- Job: one of two cross members under the battery of a walk-behind concrete screed. One stands at the tail, the other 470 mm ahead.
- Datum: the middle of the member's top face, with y across the machine.
- Ends: fixed to two upright steel posts whose inner faces stand at y = ±258.5.
- Two steel battery runners, 40 mm wide, meet its side at y = ±180, flush with its top.
- The battery tray slides in over the tail member's top. Two M6 screws then hold it from above at y = ±60. Nobody can reach a nut from below.
- Load: battery and tray weigh 44 kg. The tail member carries 68% of that, with shocks of 3 g.
- Wet concrete and hosing.
- 400 a year, two a machine.

The load is 44 x 0.68 x 9.81 x 3 = 880 N. Even if it all hung at mid-span, it would give 880 x 517 / 4 = 114 N m. A 40 x 40 x 3 tube in S235 has about 4,760 mm³, so it sees 24 MPa. The runners are 40 mm, and a tube of the same size lies flush with them.

The tube is sawn to 517 mm, which fills the space between the posts.

With no access below, the M6 threads must be blind rivet nuts. Their 9 mm holes are countersunk to 12 mm, so that the heads lie flush and the tray slides over them.

The ends are welded shut, and the two holes let the hot air out. The forward tube needs no screws. It is the same piece turned over, with its holes down as vents, so one drilling jig serves both.

The part in CadQuery (millimetres):

```python
"""Battery cross tube. The rear one takes the tray's screws; the front one lies with its holes down, as vents.

Drawn along x, which is the brief's y, with the origin in the middle of the tube: the brief's datum is at z = 20.
"""

import cadquery as cq

TUBE, TUBE_WALL, TUBE_R = 40, 3, 5  # chassis tube
SIDES = (-1, 1)  # near, far
HALF_W = 300
PANEL_GAP = 1.5  # on each side, between shell and chassis and between lid and shell
INNER_HALF_W = HALF_W - PANEL_GAP
RAIL_Y = INNER_HALF_W - TUBE / 2
TRAY_SCREW_Y = 60
RIVET_HOLE = 9
RIVET_HEAD = 12


def square_tube(length, size=TUBE):
    """Tube along x."""
    bore = size - 2 * TUBE_WALL
    inside = cq.Workplane("XY").box(length, bore, bore).edges("|X").fillet(TUBE_R - TUBE_WALL)
    return cq.Workplane("XY").box(length, size, size).edges("|X").fillet(TUBE_R).cut(inside)


result = (
    square_tube(2 * RAIL_Y - TUBE)
    .faces(">Z")
    .workplane(origin=(0, 0, TUBE / 2))
    .pushPoints([(s * TRAY_SCREW_Y, 0) for s in SIDES])
    .cskHole(RIVET_HOLE, RIVET_HEAD, 90, depth=TUBE_WALL + 1)
)
```
